- Robot forearm, elbow to wrist; weight matters. 2,000 yearly.
- Datum: elbow axis; x forward, y left, z up, mm.
- Elbow gear, on the arm's right, output facing left at y −88: Ø250, 12 M16 on Ø150; 11 kNm peak.
- Elbow motor, y −10, shaft right: Ø180, four M12 on Ø215.
- Wrist motors (−170, ±68, 208), shafts forward, 14° down: Ø110, four M8 on Ø130; Ø32 shafts run 896 inside.
- Wrist (767, 0, −41): Ø196, 16 M10 on Ø216; its motor reaches back to x 550, plugged by hand.
- Hatch (500, 124, −20): Ø146, six M5 on Ø130.
- Cable fittings, Ø58: (350, −112, 15), with four M4 on Ø72; (350, 120, 15).
- Valve box: M8 at y −45/60, (x, z) (−114, 286), (−56, 272).
- Stop pin Ø44, radius 190, halts at −25° and 60°; 32 mm buffers, M10.
- Gauge notch: radius 184, 20°, y −139.
- Hose clamps on top: M5 at x 300, M8 at x 725.

Every kilogram here loads the elbow and shoulder, so I choose A356 hardened to T6. Iron would weigh 2.6 times as much. One long core makes the room for shafts, cables and the wrist's motor, with walls of about 9 mm.

- The elbow drum has a floor 30 mm thick under the M16 screws. They need a steel ring beneath their heads, as aluminium would yield under them.
- The drum's rim rises into the arm's underside in a cast fillet, and the corner behind it stays solid. Slewing bends the arm hardest there.
- The rear deck is tilted 14° to face along the shafts, and is 22 mm thick.
- A 112 mm hand hole reaches the wrist motor's plugs.
- A ridge between the two stop lugs carries the gauge notch.

The casting is made on its side. Its faces are milled and its holes drilled in a jig. The first castings want an X-ray, as the thin wall may hold small voids, and the elbow's floor and the solid corner, which freeze last, may hold larger ones.

CAD program (CadQuery, mm):

```python
"""Forearm."""

import math
import cadquery as cq

LINK_L = 1150
FOREARM_L, FOREARM_DROP = 1200, 41
DECK_TILT = 14  # the wrist motors point down at the wrist by this angle
RANGE = {"A1": (-185, 185), "A2": (-140, -5), "A3": (-120, 155), "A4": (-350, 350), "A5": (-125, 125), "A6": (-350, 350)}
ZEROING = {"A1": 43, "A2": -105, "A3": 20, "A4": 0, "A5": 0, "A6": 0}  # each gauge pin then stands over its notch
X, Y, Z = cq.Vector(1, 0, 0), cq.Vector(0, 1, 0), cq.Vector(0, 0, 1)
DRAFT = math.tan(math.radians(1.5))
STOCK = 3  # left on cast faces that are machined
PITCH = {3: 0.5, 4: 0.7, 5: 0.8, 6: 1, 8: 1.25, 10: 1.5, 12: 1.75, 16: 2, 20: 2.5, 24: 3}
CLEAR = {3: 3.4, 4: 4.5, 5: 5.5, 6: 6.6, 8: 9, 10: 11, 12: 13.5, 16: 17.5, 20: 22, 24: 26}


def shift(x, y, z=0):
    return cq.Location(cq.Vector(x, y, z))


def turn(angle, axis=Z):
    return cq.Location(cq.Vector(0, 0, 0), axis, angle)


HOME, OVER = cq.Location(), turn(180, X)


def seat(at, z, x=None):
    """A place at a point, with its z and x along two directions."""
    z = cq.Vector(z).normalized()
    x = cq.Vector(x) if x is not None else X if abs(z.x) < 0.9 else Y
    return cq.Location(cq.Plane(cq.Vector(at), x - z * x.dot(z), z))


def point(place, x=0, y=0, z=0):
    return cq.Vector((place * shift(x, y, z)).toTuple()[0])


def up(place, z):
    return place * shift(0, 0, z)


def ring(place, circle, count, start=0, z=0):
    """Places on a bolt circle."""
    return [place * turn(start + 360 * k / count) * shift(circle / 2, 0, z) for k in range(count)]


def polar(radius, angle):
    return radius * math.cos(math.radians(angle)), radius * math.sin(math.radians(angle))


SIDE = seat((0, 0, 0), -Y)  # sketches in side view: x forward, y up, z to the right


def corners(points):
    """Lines (a, b) and arcs (a, middle, b) round a polygon whose corners are (x, y) or (x, y, radius)."""
    spots, bends = [cq.Vector(*p[:2]) for p in points], []
    for k, p in enumerate(spots):
        radius = points[k][2] if len(points[k]) > 2 else 0
        if not radius:
            bends.append((p,))
            continue
        a, b = (spots[k - 1] - p).normalized(), (spots[(k + 1) % len(spots)] - p).normalized()
        half = a.getAngle(b) / 2
        run = radius / math.tan(half)
        bends.append((p + a * run, p + (a + b).normalized() * (radius / math.sin(half) - radius), p + b * run))
    return linked(bends)


def belt(circles, inset=0):
    """Lines and arcs of a belt laid anticlockwise round circles (x, y, radius); it passes inside those of negative radius."""
    wheels, normals = [(cq.Vector(x, y), r - inset) for x, y, r in circles], []
    for (a, ra), (b, rb) in zip(wheels, wheels[1:] + wheels[:1]):
        normals.append(math.degrees(math.atan2((b - a).y, (b - a).x) - math.acos((ra - rb) / (b - a).Length)))
    bends = []
    for k, (centre, r) in enumerate(wheels):
        angle = (normals[k] - normals[k - 1]) % (360 if r > 0 else -360)
        bends.append(tuple(centre + cq.Vector(*polar(r, normals[k - 1] + angle * f)) for f in (0, 0.5, 1)))
    return linked(bends)


def linked(bends):
    path = []
    for bend, following in zip(bends, bends[1:] + bends[:1]):
        path += [bend] * (len(bend) == 3) + [(bend[-1], following[0])] * ((bend[-1] - following[0]).Length > 1e-6)
    return path


def outline(path, plane="XY", z=0):
    """A closed wire along lines and arcs."""
    drawn = cq.Workplane(plane, origin=(0, 0, z)).moveTo(path[0][0].x, path[0][0].y)
    for s in path:
        drawn = drawn.lineTo(s[1].x, s[1].y) if len(s) == 2 else drawn.threePointArc(s[1], s[2])
    return drawn.close()


def oblong(x0, x1, y0, y1, radius=0):
    return corners([(x0, y0, radius), (x1, y0, radius), (x1, y1, radius), (x0, y1, radius)])


def half_section(profile):
    """The section of a round piece from points (diameter, z) or (diameter, z, radius)."""
    return outline(corners([(p[0] / 2, *p[1:]) for p in profile]), "XZ")


def turned(profile, place=HOME):
    return half_section(profile).revolve(360, (0, 0, 0), (0, 1, 0)).val().moved(place)


def rod(d, z0, z1, place=HOME):
    return cq.Workplane("XY", origin=(0, 0, z0)).circle(d / 2).extrude(z1 - z0).val().moved(place)


def prism(path, z0, z1, place=HOME):
    return outline(path, z=z0).extrude(z1 - z0).val().moved(place)


def drafted(circles, z0, z1, place=HOME, parting=0):
    """A belt outline from z0 to z1, which narrows by the draft away from the parting."""
    levels = [z0, parting, z1] if z0 < parting < z1 else [z0, z1]
    return cq.Solid.makeLoft([outline(belt(circles, abs(z - parting) * DRAFT), z=z).val() for z in levels], True).moved(place)


def pad(x0, x1, y0, y1, r):
    return [(x0 + r, y0 + r, r), (x1 - r, y0 + r, r), (x1 - r, y1 - r, r), (x0 + r, y1 - r, r)]


def row_at(rows, station):
    """The row at a station, on curves that pass through the rows and never overshoot them."""
    return blend(rows, [b[0] - a[0] for a, b in zip(rows, rows[1:])], station - rows[0][0])


def blend(rows, spans, s):
    rates = [[(v - u) / h for u, v in zip(a, b)] for a, b, h in zip(rows, rows[1:], spans)]
    slopes = [rates[0], *([2 * p * q / (p + q) if p * q > 0 else 0 for p, q in zip(a, b)] for a, b in zip(rates, rates[1:])), rates[-1]]
    k = 0
    while k < len(spans) - 1 and s > spans[k]:
        s, k = s - spans[k], k + 1
    t, h = s / spans[k], spans[k]
    return [(1 + 2 * t) * (1 - t) ** 2 * a + t * (1 - t) ** 2 * h * p + t * t * (3 - 2 * t) * b + t * t * (t - 1) * h * q
            for a, b, p, q in zip(rows[k], rows[k + 1], slopes[k], slopes[k + 1])]


def section(x, y0, y1, z0, z1, r0, r1):
    """A rounded outline across x, with corners r0 at y0 and r1 at y1; it leans in by the draft from the parting z = 0."""
    edges = []
    for z in (z1, z0):
        inner = []
        for y, r, inward in ((y1, r1, -1), (y0, r0, 1))[:: 1 if z > 0 else -1]:
            foot, corner = cq.Vector(x, y, 0), cq.Vector(x, y + inward * DRAFT * abs(z), z)
            a, b = corner + (foot - corner) * min(r / abs(z), 0.97), corner + Y * (inward * min(r, 0.47 * (y1 - y0)))
            near_a, near_b = a + (corner - a) * 0.55, b + (corner - b) * 0.55
            inner.append(b)
            if len(inner) == 1:
                edges += [cq.Edge.makeLine(foot, a), cq.Edge.makeBezier([a, near_a, near_b, b])]
            else:
                edges += [cq.Edge.makeLine(*inner), cq.Edge.makeBezier([b, near_b, near_a, a]), cq.Edge.makeLine(a, foot)]
    return cq.Wire.assembleEdges(edges)


def body(rows, place=HOME, count=24):
    """A smooth solid along x through rows (x, y0, y1, z0, z1, r0, r1)."""
    spans = [math.hypot(b[0] - a[0], max(abs(v - u) for u, v in zip(a[1:5], b[1:5]))) for a, b in zip(rows, rows[1:])]
    return cq.Solid.makeLoft([section(*blend(rows, spans, k * sum(spans) / (count - 1))) for k in range(count)]).moved(place)


def inside(rows, wall, stations):
    """Rows of the room within a body."""
    out = []
    for x in stations:
        row, on = row_at(rows, x), row_at(rows, x + 1)
        out.append((x, *(row[i] + wall * math.hypot(1, on[i] - row[i]) * (1 if i % 2 else -1) for i in range(1, 5)), *(max(r - wall, 8) for r in row[5:])))
    return out


LEAD, RING_LEAD = 0.7, 2  # of pilots and bearing seats, and of bores that an O-ring is pushed into


def drilled(places, d, depth, through=True):
    """Holes (place, diameter, depth, pitch, through)."""
    return [(p, d, depth, 0, through) for p in places]


def tapped(places, m, depth, through=False):
    return [(p, m, depth, PITCH[m], through) for p in places]


def notch(place):
    """The cone in which a zeroing gauge finds its deepest point."""
    return drilled([up(place, 1)], 8, 1.5, False)


def drill_size(d, depth, pitch, through):
    """Diameter and full depth of the drilled hole."""
    if pitch:
        return round(d - pitch + 0.01, 1), depth + (0 if through else 4.5 * pitch)
    return d, depth


def hole_shapes(holes):
    shapes = []
    for place, d, depth, pitch, through in holes:
        core, deep = drill_size(d, depth, pitch, through)
        if through:
            end = [(0, -depth)]
        elif pitch:
            end = [(core, -depth), (core, -deep), (0, -deep - 0.3 * core)]
        else:
            end = [(0, -deep - 0.3 * core)]
        shapes.append(turned([(0, 0.2), (d, 0.2), (d, -depth), *end], place))
    return shapes


def machine(part, setups, holes):
    """Mills a casting's seats (place, diameter, floor, top, lead) and drills its holes."""
    for seats in setups:
        for place, d, floor, top, lead in seats:
            mouth = [(d, top - lead), (d + 2 * (lead + 1) * math.tan(math.radians(30)), top + 1)] if lead else [(d, top + 1)]
            part = part.cut(turned([(0, floor), (d, floor), *mouth, (0, top + 1)], place), clean=False)
    return part.cut(cq.Workplane("XY").newObject(hole_shapes(holes)), clean=False)


PIN_GAP, SHORT_REACH = 2, 14
STOP_HEAD = 44
BUFFER_L = 32


def end_stops(centre, radius, angles, level, length):
    """The lugs' outlines in side view, and the buffers' places at a level to the right, for a pin that swings between two angles."""
    stops = []
    for angle, s in zip(sorted(angles), (-1, 1)):
        face = shift(*centre) * turn(angle + s / 2) * shift(radius, s * (STOP_HEAD / 2 + BUFFER_L), level)
        lug = [(*point(face, x, y).toTuple()[:2], r) for x, y, r in pad(-24, 24, *sorted((-s * level * DRAFT, s * length)), 6)]
        stops.append((lug, SIDE * face * seat((0, 0, 0), (0, -s, DRAFT))))
    return stops


SINK, STUDS = 1, {5: 8, 8: 11, 10: 13, 12: 16}  # under the face: the cone's rim, and the stud's end


def holder_holes(holders):
    holes = []
    for (reach, m), place in holders.values():
        mouth = [up(place, 3 - reach)]
        holes += drilled(mouth, round(1.6 * m), 3 + SINK, False) + tapped(mouth, m, STUDS[m] + 4)
    return holes


TOOL_CLIP = 20, 5  # reach and thread
TOOL_HOLDER = 70, 8
REDUCERS = {
    "A3": {"out_d": 250, "front": 55, "out_bolts": (150, 12)},
    "A4": {"body_d": 196, "bolts": (216, 16)},
}
PILOT = 3  # depth of the recess that centres an output


def case_bolts(axis, place=HOME):
    circle, count = REDUCERS[axis]["bolts"]
    return ring(place, circle, count, 180 / count)


def output_bolts(axis, place=HOME, z=0):
    circle, count = REDUCERS[axis]["out_bolts"]
    return ring(place, circle, count, 0, REDUCERS[axis]["front"] + z)


MOTORS = {
    "Elbow": {"spigot": 180, "circle": 215},
    "Wrist": {"spigot": 110, "circle": 130},
}


def motor_bolts(size, place=HOME):
    return ring(place, MOTORS[size]["circle"], 4, 45)


A3_SEAT = seat((0, -143, LINK_L), Y)
A3_STOP_R = 190
A3_NOTCH_R = 184
A3_CARTRIDGE = seat((0, point(A3_SEAT).y - 12, LINK_L + A3_NOTCH_R), -Y)
ARM_WALL = 9
DECK = turn(DECK_TILT, Y)
HOUSING_X = -433
JOINT_X = -500
WRIST_WHEEL, WRIST_PINION = 56, 19  # teeth of module 2
PINION_AT = 25  # degrees above the level of the wrist's axis
PINION_Y, PINION_Z = polar(WRIST_WHEEL + WRIST_PINION, PINION_AT)
DECK_X, DECK_T = -215, 22
JOINT_IN_DECK = point(DECK.inverse, FOREARM_L + JOINT_X, 0, PINION_Z - FOREARM_DROP)
WRIST_MOTORS = {axis: DECK * seat((DECK_X, side * PINION_Y, JOINT_IN_DECK.z), X, -Z) for axis, side in (("A4", -1), ("A5", 1))}
A3_OUTPUT = seat((0, point(A3_SEAT).y, 0), Y)
ELBOW_FACE = seat((0, point(A3_SEAT).y + REDUCERS["A3"]["front"], 0), -Y)
A3_MOTOR = DECK * seat((0, -10, 0), -Y, -Z)
ELBOW_FLOOR = 30
NOSE = seat((FOREARM_L + HOUSING_X, 0, -FOREARM_DROP), X, Y)
VALVE_PAD_XS, VALVE_PAD_Z = (-180, -120), 250
VALVE_SCREWS = [DECK * shift(x, y, VALVE_PAD_Z) for x in VALVE_PAD_XS for y in (-45, 60)]
A3_STOPS = end_stops((0, 0), A3_STOP_R, [a - 180 for a in RANGE["A3"]], 120, 34)
RIDGE_ENDS = -3, 38
STOP_RIDGE = [(*polar(A3_STOP_R + 6, RIDGE_ENDS[0]), 16), (0, 0, A3_STOP_R + 16), (*polar(A3_STOP_R + 6, RIDGE_ENDS[1]), 16), (0, 0, 17 - A3_STOP_R)]  # between their lugs
RIDGE_Y = point(A3_CARTRIDGE).y + SHORT_REACH + PIN_GAP
A3_NOTCH = SIDE * shift(*polar(A3_NOTCH_R, ZEROING["A3"]), -RIDGE_Y)
HAND_HOLE, HAND_HOLE_D = seat((500, 124, -20), Y), 112
HATCH_SCREWS = ring(HOME, 130, 6, 30)
ARM_INLET, ARM_OUTLET = seat((350, -112, 15), -Y), seat((350, 120, 15), Y)
FITTING_SCREWS = ring(HOME, 72, 4, 45)
DRUM_RIM, RIM_FILLET = -130, [(-74, -0.5), (-69, 2), (-64, 8), (-59, 18), (-54, 31)]
ARM_HEEL, HEEL_Y = [(40, -60), (126, -60), (92, -122, 22), (160, -170), (40, -170)], -8
ARM_ROWS = [(-215, 132, 274, -104, 100, 20, 24), (-130, 100, 268, -106, 100, 24, 28), (-50, 30, 252, -108, 100, 30, 32), (30, -90, 234, -110, 100, 50, 36),
            (130, -166, 210, -112, 100, 64, 40), (230, -170, 182, -114, 101, 74, 48), (350, -162, 152, -116, 109, 90, 60), (500, -160, 116, -119, 118, 110, 78),
            (650, -161, 87, -120, 120, 118, 106), (720, -161, 80, -120, 120, 118, 118), (770, -161, 79, -120, 120, 118, 118)]
ARM_HOLDERS = {"top": (TOOL_CLIP, seat((300, 0, row_at(ARM_ROWS, 300)[2]), (0.24, 0, 1), -Y) * shift(0, 0, TOOL_CLIP[0])),
               "nose": (TOOL_HOLDER, seat((725, 0, 80 + TOOL_HOLDER[0]), Z, -Y) * turn(35))}  # the clamp is turned 35 degrees, to lead the hose off to the left of the wrist


def behind_deck(x):
    return prism(oblong(x - 200, x, -100, 400), -200, 200, DECK * SIDE)


def forearm_skin():
    z = JOINT_IN_DECK.z
    rim = [half_section([(250, DRUM_RIM + 20), (326, DRUM_RIM + 20), (323, DRUM_RIM - rise, 10), (250, DRUM_RIM - rise)]).val().moved(ELBOW_FACE * turn(a))
           for a, rise in RIM_FILLET]
    part = (
        cq.Workplane(obj=body(ARM_ROWS, SIDE, 28))
        .cut(behind_deck(DECK_X + 8), clean=False)
        .union(drafted(pad(DECK_X - 7, DECK_X + DECK_T + 4, z - 70, z + 72, 8), -134, 134, DECK * SIDE))  # flange for the two motors
        .union(turned([(0, 6), (290, 6), (293, -20), (326, -20, 4), (330, -88), (327, DRUM_RIM, 10), (0, DRUM_RIM)], ELBOW_FACE))  # drum
        .union(cq.Solid.makeLoft(rim))
    )
    for lug in (STOP_RIDGE, *(lug for lug, _ in A3_STOPS)):
        part = part.union(drafted(lug, 92, -RIDGE_Y, SIDE))
    part = part.union(turned([(0, STOCK), (148, STOCK), (156, -26), (0, -26)], HAND_HOLE))
    for x in VALVE_PAD_XS:
        part = part.union(drafted(pad(x - 16, x + 16, 205, VALVE_PAD_Z + 6, 6), -78, 62, DECK * SIDE))
    for p in (ARM_INLET, ARM_OUTLET):
        part = part.union(turned([(0, STOCK), (84, STOCK), (100, -12), (0, -12)], p))
    return part


def forearm_rooms():
    """The hollow with the ways of the shafts and the harness, and the bay of the A3 motor."""
    hollow = body(inside(ARM_ROWS, ARM_WALL, (-205, -130, -50, 30, 130, 230, 350, 500, 650, 712)), SIDE, 22).cut(behind_deck(DECK_X + DECK_T))
    hollow = hollow.cut(turned([(0, 30), (330, 30), (330, -7), (282, -7), (282, -230), (0, -230)], ELBOW_FACE))
    hollow = hollow.cut(prism(oblong(-200, -100, 212, 300, 6), -120, 120, DECK * SIDE))
    hollow = hollow.cut(prism(corners(ARM_HEEL), -120, -HEEL_Y, SIDE))
    jacket = turned([(240, -16, 4), (270, -16, 4), (270, -31), (306, -31, 6), (306, -69, 6), (250, -69, 4), (250, -46), (240, -40)], ELBOW_FACE)
    return [max(hollow.Solids(), key=lambda s: s.Volume()).fuse(jacket).clean(), rod(37, 40, 400, WRIST_MOTORS["A4"]),
            turned([(0, -85), (192, -85), (200, -55), (200, -23), (190, -18), (190, 60), (0, 90)], NOSE),
            *(rod(52, -30, 40, p) for p in (ARM_INLET, ARM_OUTLET)), turned([(0, -40), (HAND_HOLE_D, -40), (HAND_HOLE_D, STOCK), (HAND_HOLE_D - 3, 40), (0, 40)], HAND_HOLE),
            turned([(0, -45), (172, -45), (174, STOCK), (258, STOCK, 3), (266, 170), (0, 170)], A3_MOTOR * OVER)]


ARM_RIGHT = [(ELBOW_FACE, 296, PILOT, 13, 0), (ELBOW_FACE, REDUCERS["A3"]["out_d"], 0, PILOT, LEAD), (ELBOW_FACE, 72, -ELBOW_FLOOR - 4, 0, 0),
             (ARM_INLET, 96, 0, STOCK, 0), (ARM_INLET, 58, -24, 0, 0)]
ARM_LEFT = [(A3_MOTOR * OVER, 245, 0, STOCK, 0), (A3_MOTOR * OVER, MOTORS["Elbow"]["spigot"], -45, 0, LEAD), (A3_MOTOR * OVER, MOTORS["Elbow"]["spigot"] - 0.5, -48, -45, 0),
            (ARM_OUTLET, 96, 0, STOCK, 0), (ARM_OUTLET, 58, -24, 0, 0), (HAND_HOLE, 156, 0, STOCK, 0)]
DECK_FACE = DECK * seat((DECK_X, 0, JOINT_IN_DECK.z), -X, Z)
DECK_PAD = oblong(-76, 78, -140, 140, 12)
ARM_REAR = [s for p in WRIST_MOTORS.values() for s in ((p * OVER, MOTORS["Wrist"]["spigot"], -5, 0, LEAD), (p * OVER, 38, -DECK_T - 2, -5, 0))]
ARM_FRONT = [(NOSE, 276, 0, STOCK, 0), (NOSE, REDUCERS["A4"]["body_d"], -24, 0, RING_LEAD)]
VALVE_PAD, VALVE_PAD_L = oblong(VALVE_PAD_Z - JOINT_IN_DECK.z, VALVE_PAD_Z - JOINT_IN_DECK.z + 28, -96, 96, 12), 114
ELBOW_SCREWS = output_bolts("A3", A3_OUTPUT, ELBOW_FLOOR)
ARM_HOLES = (drilled([up(p, -ELBOW_FLOOR) * OVER for p in ELBOW_SCREWS], CLEAR[16], ELBOW_FLOOR) + tapped(motor_bolts("Elbow", A3_MOTOR * OVER), 12, 24)
             + tapped([b for p in WRIST_MOTORS.values() for b in motor_bolts("Wrist", p * OVER)], 8, 24) + tapped(case_bolts("A4", NOSE), 10, 24)
             + tapped(VALVE_SCREWS, 8, 16) + tapped([ARM_INLET * p for p in FITTING_SCREWS], 4, 15, True) + holder_holes(ARM_HOLDERS)
             + tapped([HAND_HOLE * p for p in HATCH_SCREWS], 5, 24, True) + tapped([buffer for _, buffer in A3_STOPS], 10, 14) + notch(A3_NOTCH))

part = forearm_skin()
for room in forearm_rooms():
    part = part.cut(room, clean=False)
part = part.cut(prism(DECK_PAD, 0, 9, DECK_FACE), clean=False).cut(prism(VALVE_PAD, -VALVE_PAD_L, 0, DECK_FACE), clean=False)

result = machine(part, [ARM_RIGHT, ARM_LEFT, ARM_REAR, ARM_FRONT], ARM_HOLES)
```
